For the right arm of a humanoid robot, design the bracket between the elbow actuator and the one that rolls the forearm. The datum is on the elbow's axis, in the arm's middle plane: x forward, y left, z up.

The elbow actuator is 56 mm across and lies from y = −25 to 25. Its rear face, at y = −25, has four M3 threads and two 3 mm pins on a 46 mm circle; the bracket is fixed there. The threads are evenly spaced. The pins lie opposite each other, midway between threads, on a line that falls 30° toward the front. The upper arm holds the other end, beyond y = 25. Its cover comes within 33 mm of the elbow's axis, and the bracket must clear it as the elbow swings from 15° back to 131° forward.

The forearm actuator is 42 mm across, with its axis vertical at x = −22, y = 0. Its output face looks up at z = −82 and has an 18 mm pilot and four M3 threads on a 27 mm circle. A cable must reach the middle of that face.

Peak elbow torque is 36 N m. Expect knocks. 100 a year.

The bracket hangs from one end of the elbow actuator and must come back under it to the arm's middle. An L does this: a cheek outside and a foot below, both 6 mm thick. It is milled in one piece from 7075-T6, so no joint can work loose in the corner.

The cheek has a 30 mm radius about the elbow and covers the actuator's rear face. It runs down and back to a foot 40 mm wide, with a hollow in its front edge. The foot lies on the forearm actuator's output.

The elbow's torque twists the foot between cheek and output. At 36 N m that is 36,000 / (0.30 × 40 × 6²) = 83 MPa in shear, which the alloy carries with a good margin.

The pilot bore passes through the foot, so the cable's plug goes in from above. A shallow round recess marks the outer face.

CAD program (OpenSCAD, mm):

```openscad
// Elbow bracket right.

$fn = 96;

FOREARM_X = -22;
FOREARM_Z = -10;
PRESS = 0.02;

// Strain wave actuators
ARM_LENGTH = 50;
ARM_REAR_CIRCLE = 46;
WRIST_OUT_CIRCLE = 27;
WRIST_OUT_COUNT = 4;
ACTUATOR_PILOT = 18;
ACTUATOR_PIN = 3;

ARM_PLATE = 6;
FOREARM_ROLL_Z = -72;
CLEARANCE = 3.4;  // for M3
ELBOW_ANGLE = 30;

FOOT_HALF = 20;
FOOT_CORNER = 14;

inner = ARM_LENGTH / 2;
outer = inner + ARM_PLATE;
top = FOREARM_Z + FOREARM_ROLL_Z + ARM_PLATE;
eps = 0.01;

function polar(radius, degrees) = radius * [cos(degrees), sin(degrees)];

function turn(degrees) = degrees - 360 * floor(degrees / 360);

function tangent(a, b) =
    atan2(b[1] - a[1], b[0] - a[0])
    - acos((a[2] - b[2]) / norm([b[0] - a[0], b[1] - a[1]]));

// The outline drawn anticlockwise round circles [u, v, radius]; a negative radius is a hollow, none a corner.
function belt(circles) =
    let (n = len(circles))
    [for (k = [0 : n - 1])
        let (
            c = circles[k],
            first = tangent(circles[(k + n - 1) % n], c),
            last = tangent(c, circles[(k + 1) % n]),
            sweep = c[2] > 0 ? turn(last - first) : -turn(first - last),
            steps = c[2] == 0 ? 0 : ceil(abs(sweep) / 360 * $fn)
        )
        for (i = [0 : steps])
            [c[0], c[1]] + polar(c[2], first + sweep * i / max(steps, 1))];

module bolt_circle(diameter, count = 6, start = 30) {
    for (k = [0 : count - 1])
        translate(polar(diameter / 2, start + 360 * k / count))
            children();
}

// In a link: pilot bore and screw holes for an actuator's output.
module actuator_seat(out_circle, out_count) {
    circle(d = ACTUATOR_PILOT);
    bolt_circle(out_circle, out_count, 180 / out_count)
        circle(d = CLEARANCE);
}

// In a link: screw and pin holes for an actuator's rear face.
module actuator_back(rear_circle) {
    bolt_circle(rear_circle, 2, 0)
        circle(d = ACTUATOR_PIN + PRESS);
    bolt_circle(rear_circle, 4, 45)
        circle(d = CLEARANCE);
}

module cheek() {
    difference() {
        union() {
            polygon(belt([
                [0, 0, 30],
                [FOREARM_X - FOOT_HALF, top, 0],
                [FOREARM_X + FOOT_HALF, top, 0],
                [FOREARM_X + 50, top + 8, -30]
            ]));
            // root in the foot
            translate([FOREARM_X - FOOT_HALF, top - ARM_PLATE])
                square([2 * FOOT_HALF, ARM_PLATE]);
        }
        rotate(-ELBOW_ANGLE)
            actuator_back(ARM_REAR_CIRCLE);
    }
}

module foot() {
    difference() {
        hull() {
            for (side = [-1, 1])
                translate([side * (FOOT_HALF - FOOT_CORNER), FOOT_CORNER - FOOT_HALF])
                    circle(r = FOOT_CORNER);
            translate([-FOOT_HALF, 0])
                square([2 * FOOT_HALF, outer]);
        }
        actuator_seat(WRIST_OUT_CIRCLE, WRIST_OUT_COUNT);
    }
}

module elbow_bracket_left() {
    difference() {
        union() {
            translate([0, outer, 0])
                rotate([90, 0, 0])
                    linear_extrude(ARM_PLATE)
                        cheek();
            translate([FOREARM_X, 0, FOREARM_Z + FOREARM_ROLL_Z])
                linear_extrude(ARM_PLATE)
                    foot();
        }
        translate([0, outer + eps, 0])
            rotate([90, 0, 0])
                cylinder(d = 22, h = 1 + eps);
    }
}

mirror([0, 1, 0])
    elbow_bracket_left();
```
